In each leg of a toy robot, this gear takes the drive from a motor that lies square to the other shafts and hands it to an idler.

Heights are along its pin, from the leg's seam.
- Pin: steel, 1.5 mm, fixed.
- Motor pinion: nylon, 8 teeth, module 0.4, 20 degrees, profile shift +0.4, tip radius 2.08. Its axis crosses the pin at height 4.6; its teeth lie 4.7 to 7.7 mm from the pin. Reduction 3.5 to 1.
- Idler: nylon wheel, 32 teeth, module 0.4, shift -0.4, height 3.8 to 5.6, centre distance 8.2.
- Housing: floor at 1.2, thrust ring at 7.9, both 3 mm across or more. Another pin's boss limits the radius to 6.7.
- Motor: 10,000 rpm, up to 0.55 mN m.
- Light grease, indoor use, low noise.
- 400,000 a year.

A reduction of 3.5 from 8 teeth asks for 28. The idler's centre distance fixes the other end: 2 x 8.2 / 0.4 - 32 = 9 teeth. Moulding both in one piece saves a joint and keeps them concentric. Acetal runs well on steel, and against the nylon of both neighbours.

The crown's teeth stand on a disc of 13 mm, 1.05 thick. They are only 1 mm long, from radius 5.35 to 6.35, because a straight pinion fits a crown tooth over a narrow band. Each is lofted between two sections. The inner one is the pinion's rack at that radius. At the outer one the rack would leave only 0.12 mm between two teeth at the disc's face, so they are made narrower, which leaves 0.37 mm there. That brings the flanks from 34 to 27 degrees off the pin's direction, and the teeth bear mostly toward their inner end.

The small pinion has a shift of +0.4, which leaves its nine teeth hardly undercut. Its root stays 0.6 mm thick over the bore. The load there is 0.55 x 3.5 / 1.8 = 1.1 N, or about 5 MPa in a tooth.

The pinion runs on down to height 1.4, so the bore of 1.6 mm guides the gear over 6.05 mm between its lead-ins and it can't tilt out of mesh.

The model, in FreeCAD:

```python
"""Crown gear."""

import math
import FreeCAD as App
import Part
from FreeCAD import Vector

MODULE, SHIFT, BACKLASH = 0.4, 0.4, 0.04
Z_MOTOR, Z_CROWN, Z_PINION = 8, 28, 9
PIN_D = 1.5
CASE_SPLIT = 4.6
CROWN_ROOF = 7.9
LOW_TIER = (1.4, 3.3)
PRESSURE = math.radians(20)
TOOTH = {Z_MOTOR: (0.8, 1.2), Z_PINION: (0.87, 1.35)}
PINION_TIP = MODULE * (Z_MOTOR / 2 + SHIFT + TOOTH[Z_MOTOR][0])
CROWN_FACE, CROWN_BACK = CASE_SPLIT + PINION_TIP + 0.12, CROWN_ROOF - 0.05  # in mesh, the crown runs against the housing's thrust ring


def polar(radius, degrees, z):
    return Vector(radius * math.cos(math.radians(degrees)), radius * math.sin(math.radians(degrees)), z)


def turned(*rings):
    """A round solid about an upright axis, through rings (z, diameter)."""
    rim = [Vector(0, 0, rings[0][0]), *[Vector(d / 2, 0, z) for z, d in rings], Vector(0, 0, rings[-1][0])]
    return Part.Face(Part.makePolygon(rim + rim[:1])).revolve(Vector(0, 0, 0), Vector(0, 0, 1), 360)


def tooth_angle(teeth, shift, radius):
    """Half the angle of an involute tooth at that radius."""
    pitch = MODULE * teeth / 2
    there = math.acos(min(pitch * math.cos(PRESSURE) / radius, 1))
    return (math.pi / 2 + 2 * shift * math.tan(PRESSURE)) / teeth - BACKLASH / (2 * pitch) + math.tan(PRESSURE) - PRESSURE - math.tan(there) + there


def spur(teeth, shift, low, high):
    """A spur gear with a tooth on +x; pinions have shortened tips."""
    pitch = MODULE * teeth / 2
    root, tip = pitch + MODULE * (shift - TOOTH[teeth][1]), pitch + MODULE * (shift + TOOTH[teeth][0])
    flank = [(r, math.degrees(tooth_angle(teeth, shift, r))) for r in (root, (root + tip) / 2, tip)]
    edges = []
    for k in range(teeth):
        middle = 360 * k / teeth
        rising = [polar(r, middle - a, low) for r, a in flank]
        falling = [polar(r, middle + a, low) for r, a in flank[::-1]]
        edges += [Part.Arc(*rising).toShape(), Part.makeLine(rising[2], falling[0]), Part.Arc(*falling).toShape(),
                  Part.makeLine(falling[2], polar(root, middle + 360 / teeth - flank[0][1], low))]
    return Part.Face(Part.Wire(edges)).extrude(Vector(0, 0, high - low))


def bore(d, low, high):
    return turned((low, d + 0.4), (low + 0.2, d), (high - 0.2, d), (high, d + 0.4))


def crown_section(radius):
    """A crown tooth's section: the rack that the motor's pinion rolls on at that radius, made narrower where the gap at its foot, 0.05 inside the disc, would fall below 0.32."""
    rolling = radius * Z_MOTOR / Z_CROWN
    slope = math.tan(math.acos(MODULE * Z_MOTOR / 2 * math.cos(PRESSURE) / rolling))
    pitch = math.pi * radius / Z_CROWN
    half = lambda z: min(pitch - rolling * tooth_angle(Z_MOTOR, SHIFT, rolling) - BACKLASH + (z - CASE_SPLIT - rolling) * slope, pitch - 0.16)
    tip = CASE_SPLIT + MODULE * (Z_MOTOR / 2 + SHIFT - 0.9)
    points = [Vector(radius, way * half(z), z) for way, z in ((-1, tip), (1, tip), (1, CROWN_FACE + 0.05), (-1, CROWN_FACE + 0.05))]
    return Part.makePolygon(points + points[:1])


gear = turned((CROWN_FACE, 13), (CROWN_BACK, 13))
pinion = spur(Z_PINION, SHIFT, LOW_TIER[0], CROWN_FACE)
tooth = Part.makeLoft([crown_section(r) for r in (5.35, 6.35)], True, True)
teeth = [tooth.rotated(Vector(0, 0, 0), Vector(0, 0, 1), 360 * k / Z_CROWN) for k in range(Z_CROWN)]
gear = gear.fuse([pinion] + teeth).removeSplitter()
gear = gear.cut(bore(PIN_D + 0.1, LOW_TIER[0], CROWN_BACK))

result = gear
Part.show(result)
```
